The side guard of a robot's rubber track has an arched opening at its lower edge, and this part shields the running gear behind the top of that arch from stones and boots. It is carried by a steel bar, 6 mm thick, with two M6 threads 100 mm apart; take the point midway between them on the bar's outer face as datum. The bar reaches 14 mm above and 15 below it. The guard's inner face is 9 mm further out, and the arch peaks 35 above the datum and has fallen to between 15 and 20 at 75 mm to either side. More than 25 below the datum the opening stays free, so that mud falls out. 60 a year, used in wet and dirt.

Only a light shield is needed, but one that a boot doesn't fold. A flat 3 mm sheet with its lower edge turned inward does it.

The plate is 150 wide and covers the arch's whole top: it rises to 50, which is 15 above the peak, and its sides end where the arch has come down to 20 or less. Its foot is at -21, and the way out for mud stays open.

The flange reaches 16 mm in behind the mounting face. It passes 3 mm under the bar, so the plate lies flat on it. Two 6.6 mm holes take button-head M6 screws, whose 3.3 mm heads fit in the 6 mm left before the guard.

S235, cut by laser, folded once, tumbled to blunt the edges, then powder coated.

CAD program (build123d, mm):

```python
"""Arch plate."""

from build123d import *

CUT = Mode.SUBTRACT
SIDES = (1, -1)  # right, left
CLEAR = {3: 3.4, 4: 4.5, 5: 5.5, 6: 6.6, 8: 9, 10: 11, 12: 13.5, 16: 18}  # ISO 273, medium, except M16, which has 17.5 there
GUARD_T = 3
ARCH_SCREW = 50


def across(axis, at):
    """The sketch plane square to an axis: its coordinates are (y, z), (x, z) or (x, y)."""
    return {"x": Plane.YZ.offset(at), "y": Plane.XZ.offset(-at), "z": Plane.XY.offset(at)}[axis]


def outline(corners, plane):
    """A sketch through corners (a, b), or (a, b, radius) where they are rounded."""
    with BuildSketch(plane) as sketch:
        with BuildLine():
            Polyline(*[p[:2] for p in corners], close=True)
        make_face()
        for a, b, radius in (p for p in corners if len(p) == 3 and p[2]):
            fillet(sketch.vertices().sort_by_distance((a, b, 0))[0], radius)
    return sketch.sketch


def folded(face, thickness, radius):
    """The section of a bent sheet: one of its faces runs through the given corners, and the metal lies to the left."""
    ways = [(Vector(b) - Vector(a)).normalized() for a, b in zip(face, face[1:])]
    near, far = [], []
    for corner, a, b in zip(face, [ways[0], *ways], [*ways, ways[-1]]):
        shifted = Vector(corner) + Vector(-a.Y - b.Y, a.X + b.X) * (thickness / (1 + a.dot(b)))
        turn = a.cross(b).Z
        bend = abs(turn) > 1e-6
        near.append((*corner, bend * (radius + thickness * (turn > 0))))
        far.append((shifted.X, shifted.Y, bend * (radius + thickness * (turn < 0))))
    return near + far[::-1]


def prism(axis, start, end, corners, mode=Mode.ADD):
    """An outline extruded along an axis."""
    extrude(outline(corners, across(axis, start)), amount=end - start, dir=[float(axis == k) for k in "xyz"], mode=mode)


def rods(axis, start, end, d, spots=((0, 0),), mode=Mode.ADD):
    """Cylinders along an axis."""
    with BuildSketch(across(axis, start)) as sketch:
        with Locations(*spots):
            Circle(d / 2)
    extrude(sketch.sketch, amount=end - start, dir=[float(axis == k) for k in "xyz"], mode=mode)


def holes(axis, start, end, d, spots=((0, 0),)):
    rods(axis, start, end, d, spots, CUT)


with BuildPart() as plate:
    prism("y", -75, 75, folded([(-16, -21), (GUARD_T, -21), (GUARD_T, 50)], GUARD_T, GUARD_T))
    fillet(plate.edges().filter_by(Axis.X).group_by(Axis.Z)[-1], 3)
    holes("x", 0, GUARD_T, CLEAR[6], [(s * ARCH_SCREW, 0) for s in SIDES])

result = plate.part
```
